Side shields, please, for a carriage that runs up and down a robot's column at up to 780 mm/s. Between the carriage's rear and the column's fixed side guards there is a gap that someone could put a finger in, and that lets dust through to the rails.

Use the carriage's front face as zero and measure backward. Each side edge of the carriage is 11 mm thick and 445 mm high, with three M5 threads 5.5 mm back from the face: one at mid-height, the others 202 mm above and below. The guard's outer wall lies 5 mm inboard of that edge and runs from 16 to 63.5 mm. On one side a cable chain passes 28 mm outboard of the edge.

One shield per side, so 400 a year. They carry no load except knocks.

The shield only has to reach back alongside the guard, so a flat plate screwed to the carriage's edge does it. I use 3 mm S235, laser-cut and powder-coated. It hangs from one long edge, and thinner sheet would rattle or bend into the guard when knocked.

It is 445 mm high, like the carriage, and 59 mm deep. From the front face it therefore covers 43 of the guard's 47.5 mm, and leaves a long, narrow way in where there was an open gap. Its inner face lies flush on the carriage's edge, which keeps the 5 mm of running room to the guard. With the screw heads it stands about 6 mm out, well short of the chain.

The three 5.5 mm holes are 5.5 mm from the front edge and symmetrical about mid-height. Turned over, the same plate fits the other side, so there is one part to cut and stock. The corners have a 2 mm radius.

The part in FreeCAD (millimetres):

```python
"""Skirt: one side shield, lying on its inner face.

The origin is the middle of that face. x points forward, so the carriage's front face is at x = 29.5; y runs along the height.
COLUMN_FRONT and the values ending in _X are measured forward from the axis on which the column turns.
"""

import FreeCAD as App
import Part
from FreeCAD import Vector

PLATE_3 = 3.04
CLEAR = {3: 3.4, 4: 4.5, 5: 5.5, 6: 6.6, 8: 9, 10: 11, 12: 13.5, 16: 17.5}  # ISO 273
COLUMN_FRONT = 82
PAD_H = 12.5
RAIL_X = COLUMN_FRONT + PAD_H
BLOCK_H = 42
GUARD_GAP = 5  # the guards follow the weldment and the carriage follows the rails: room between them on every side
COVER_X = 152
CARRIAGE_X = RAIL_X + BLOCK_H
CARRIAGE_H = 445
CARRIAGE_T = 31.5
FACE_X = CARRIAGE_X + CARRIAGE_T
CARRIAGE_EAR = FACE_X - COVER_X - GUARD_GAP
SKIRT_W, SKIRT_SCREWS = 59, 202
thickness = PLATE_3
holes = [((SKIRT_W - CARRIAGE_EAR) / 2, k * SKIRT_SCREWS) for k in (-1, 0, 1)]
hole_d = CLEAR[5]
corner = 2

plate = Part.makeBox(SKIRT_W, CARRIAGE_H, thickness, Vector(-SKIRT_W / 2, -CARRIAGE_H / 2, 0))
plate = plate.makeFillet(corner, [e for e in plate.Edges if e.BoundBox.ZLength > thickness / 2])
plate = plate.cut([Part.makeCylinder(hole_d / 2, thickness + 2, Vector(x, y, -1)) for x, y in holes])

result = plate
Part.show(result)
```
